Rain must not get past a drone's nose camera into the electronics. This part closes off the camera's room behind the opening in a moulded nose, with which it slides on from the front. Take the camera's yaw axis and the top of its mounting plate as datum. The camera sweeps a 32 mm radius, and the plate is 72 mm wide. Two M3 screws, at ±31 mm across and 8 mm behind the axis, pull the plate up toward a shelf 14 mm above it. A plug with a 30.8 x 12.5 mm flange, 27 mm behind the axis, must reach a socket that hangs from the shelf to 6.8 mm above the plate. The sloping chin runs from 40.5 mm ahead and 4 mm up to 46 mm behind and 63 mm down. A floor plate starts 54 mm behind the axis, with its top 63 mm down. Leads climb 63 mm and more behind the axis. 200 a year.

An open-bottomed cup suits the sweep: an ellipse of about 83 x 92 mm in plan, cut off flat at the back to leave the leads their room. It is moulded in PC-ABS with 1.8 mm walls, and its rim is cut along the chin's slope, where it is bonded to the nose. Behind the chin's end some 50 mm of the rim is level and has no nose to be bonded to. Alone it would leave a gap to the floor plate, 0.3 mm at the flat back and up to 5 mm beside it, which would let rain in. So the rim has a level flange on its outside there, 1.8 mm thick, which is bonded to the chin along its front edge and ends 58 mm behind the axis, so that it laps the floor plate by 4 mm. It reaches 58 mm to each side, because the chin too ends short of the plate: by 5 mm near the cup, and still by 1 mm beyond 40 mm, where the plate starts 4 mm further forward. From 59 mm the nose's own screw ledges lie on the plate. The adhesive must also fill the gap of just over 1 mm between them and the flange's ends, or a small hole stays open on each side.

The sides narrow upward by 0.8 degrees, so the core draws downward. Inside corners at the roof, the posts and the flange have a 0.9 mm radius, because sharp ones would crack. So have the two upright ones beside the flat back, where the walls would otherwise meet sharply, at 153 degrees.

Height is tight. The roof lies 4 mm above the plate and ends at 5.8 mm, so it slides under the socket with 1 mm to spare.

Two hollow posts run through the roof from plate to shelf. The M3 screws pass through their 3.4 mm holes and clamp them in compression, so the thin roof doesn't carry the camera. Behind them a 32.3 x 14 mm window lets the plug through with 0.75 mm on each side. Left open, that gap would let driven rain pass to the socket. A pad of closed-cell foam must close it, and is asked of the plate's designer: 5 mm thick, on the plate's 36 x 22 mm tab under the plug, and cut to fit closely round the plug's back and posts. Its two front corners are cut off by 4.5 mm, to clear the heads of the camera's rubber dampers, which stand up through the plate there. The M3 screws then squeeze it to 4 mm against the roof.

The model, in FreeCAD:

```python
"""Gimbal well. Bonded behind the opening in the chin. The gimbal's screws pass through its two posts, and its plug through the window behind them.
Drawn in the aircraft's coordinates, with the nose toward -Y and Z up: the yaw axis is at x = 0, y = -172, and the top of the mounting plate at z = 190."""

import math
import FreeCAD as App
import Part
from FreeCAD import Vector

FRONT_Z = 222
CLEAR = {1.6: 1.8, 2: 2.4, 2.5: 2.9, 3: 3.4, 4: 4.5}
ROOT_SEAT_H = 32
PLATE_T = 2
FLOOR_Z = 125
HULL_Z = FLOOR_Z + PLATE_T
WALL = 1.8
DRAFT = math.tan(math.radians(0.8))
INSIDE_R = WALL / 2                     # where two moulded walls meet
NOSE_Y = -212.5
CHIN = [(NOSE_Y, 194), (-126, HULL_Z)]
RECESS_Y, RECESS, RECESS_BACK, RECESS_WAIST, RECESS_TOP = -162.5, (41.5, 46), -120.6, 160, 194
MOUNT_Z, GIMBAL_T, MOUNT_BOLT = 188.5, 1.5, (31, -164)
DSUB_FLANGE = (30.8, 12.5, 1)
DSUB_Y = -145
FLANGE_X, FLANGE_BACK = 58, -114        # the rim's level flange, which laps the floor plate


def block(x, y, z):
    return Part.makeBox(x[1] - x[0], y[1] - y[0], z[1] - z[0], Vector(x[0], y[0], z[0]))


MOUNT_BOLTS = [(s * MOUNT_BOLT[0], MOUNT_BOLT[1]) for s in (1, -1)]


def chin(inset):
    (y0, z0), (y1, z1) = CHIN
    box = Part.makeBox(300, 300, 150, Vector(-150, y0 - 100, z0 + inset - 150))
    return box.rotated(Vector(0, y0, z0), Vector(1, 0, 0), math.degrees(math.atan2(z1 - z0, y1 - y0)))


def coned(d, start, height, slope=DRAFT):
    return Part.makeCone(d / 2, d / 2 + height * slope, height, Vector(*start))


def recess(grow):
    """The gimbal's room: an ellipse with a flat back that narrows upward."""
    sections = []
    for z in (HULL_Z - 10, RECESS_TOP + grow):
        wider = grow + (RECESS_WAIST - z) * DRAFT
        a, b = RECESS[0] + wider, RECESS[1] + wider
        ellipse = Part.Ellipse(Vector(0, RECESS_Y + b, z), Vector(-a, RECESS_Y, z), Vector(0, RECESS_Y, z))
        t = math.acos((RECESS_BACK + wider - RECESS_Y) / b)
        arc = ellipse.toShape(t, 2 * math.pi - t)
        back = Part.LineSegment(ellipse.value(2 * math.pi - t), ellipse.value(t)).toShape()
        sections.append(Part.Wire([arc, back]))
    solid = Part.makeLoft(sections, True, True)
    # Rounded along the roof and down both corners of the flat back
    return solid.makeFillet(INSIDE_R + grow, [e for e in solid.Edges if e.CenterOfMass.z > HULL_Z])


SHELF_TOP = FRONT_Z - ROOT_SEAT_H / 2

shelf, mount = SHELF_TOP - PLATE_T, MOUNT_Z + GIMBAL_T
outside, room = recess(WALL), recess(0)

part = outside.common(block((-60, 60), (NOSE_Y - 5, -110), (HULL_Z, 220)))
part = part.fuse(block((-FLANGE_X, FLANGE_X), (NOSE_Y - 5, FLANGE_BACK), (HULL_Z, HULL_Z + WALL))).removeSplitter()  # the chin leaves only the flange of it
foot = [e for e in part.Edges
        if abs(e.CenterOfMass.z - HULL_Z - WALL) < 0.1
        and abs(e.CenterOfMass.x) < FLANGE_X - 1
        and NOSE_Y < e.CenterOfMass.y < FLANGE_BACK - 1]
part = part.makeFillet(INSIDE_R, foot)
part = part.cut(chin(WALL)).cut(room)

posts = []
for bolt in MOUNT_BOLTS:
    posts.append(coned(7.3, (*bolt, RECESS_TOP + 1), shelf - RECESS_TOP - 1, -DRAFT))
    posts.append(coned(7, (*bolt, mount), RECESS_TOP + 1 - mount))
part = part.multiFuse(posts).removeSplitter()
roots = [e for e in part.Edges
         if RECESS_TOP - 0.1 < e.CenterOfMass.z < RECESS_TOP + WALL + 0.1
         and abs(abs(e.CenterOfMass.x) - MOUNT_BOLT[0]) < 0.1
         and abs(e.CenterOfMass.y - MOUNT_BOLT[1]) < 0.1]
part = part.makeFillet(INSIDE_R, roots)
for bolt in MOUNT_BOLTS:
    part = part.cut(Part.makeCylinder(CLEAR[3] / 2, 20, Vector(*bolt, MOUNT_Z)))

# the plug's window; a foam pad on the mounting plate must close the gap round the plug
width, depth = DSUB_FLANGE[0] + 1.5, DSUB_FLANGE[1] + 1.5
window = Part.makeBox(width, depth, WALL + 2, Vector(-width / 2, DSUB_Y - depth / 2, RECESS_TOP - 1))
window = window.makeFillet(2, [e for e in window.Edges if e.BoundBox.ZLength > 1])
part = part.cut(window)

result = part
Part.show(result)
```
